When an owner pulls the water tank off a mopping robot, the sealing rings must stay in the tank. Keep them there.

The tank's ABS lid has two ring seats 18 mm apart between centres. Each lies in a boss under the lid, is 6.4 across and opens upward; it is 2 deep from the floor of the recess that will take this part. In each lies an O-ring, 4 mm bore and 1.5 section. Two fixed spigots on the robot, 4 mm across with tapered tips, enter from above and are drawn out again at every refill. The lid's top must stay flat, since it closes against the robot's deck. The lid is 2 thick and will be recessed to suit this part. Cold water only. 60,000 a year.

The rings cling to the spigots as they leave, so each needs a rim over it that the spigot still passes. One plate covers both seats: a round-ended bar 28 x 10 and 1 mm thick, sunk flush into the lid.

The holes are 4.3. That lets a 4 mm spigot through with 0.15 all round, while the O-ring, 7 mm across its outside, can't follow. A 0.3 bevel on top guides the tapered tips in.

At 10 wide, the bar has 1.8 of flat material beside each 6.4 seat, where it is joined to the lid. I mould it in ABS like the lid, so that the two can be welded: glue could run into the seats, and screws would stand in the way of the deck.

The outline is the same from end to end, so it fits either way round.

CAD program (CadQuery, mm):

```python
"""Port cap. Keeps both O-rings in their grooves when the tank is pulled off."""

import cadquery as cq

DRAFT = 1
DECK_Z = 29.5
PORT_CAP_W = 10
PORT_CAP_T = 1
SUCTION_AT = (-118, -72)
DELIVERY_AT = (-118, -54)
SPIGOT_D = 4

TANK_TOP = DECK_Z

hole_d, lead = SPIGOT_D + 0.3, 0.3
middle_y = (SUCTION_AT[1] + DELIVERY_AT[1]) / 2
length = DELIVERY_AT[1] - SUCTION_AT[1] + PORT_CAP_W

# A round-ended bar, full size at the tank top and narrowing downward
cap = (
    cq.Workplane("YX", origin=(SUCTION_AT[0], middle_y, TANK_TOP))
    .slot2D(length, PORT_CAP_W)
    .extrude(PORT_CAP_T, taper=DRAFT)
)

# Holes with a lead-in at the mouth
result = (
    cap.copyWorkplane(cq.Workplane("XY", origin=(0, 0, TANK_TOP)))
    .pushPoints([SUCTION_AT, DELIVERY_AT])
    .cskHole(hole_d, hole_d + 2 * lead, 90)
)
```
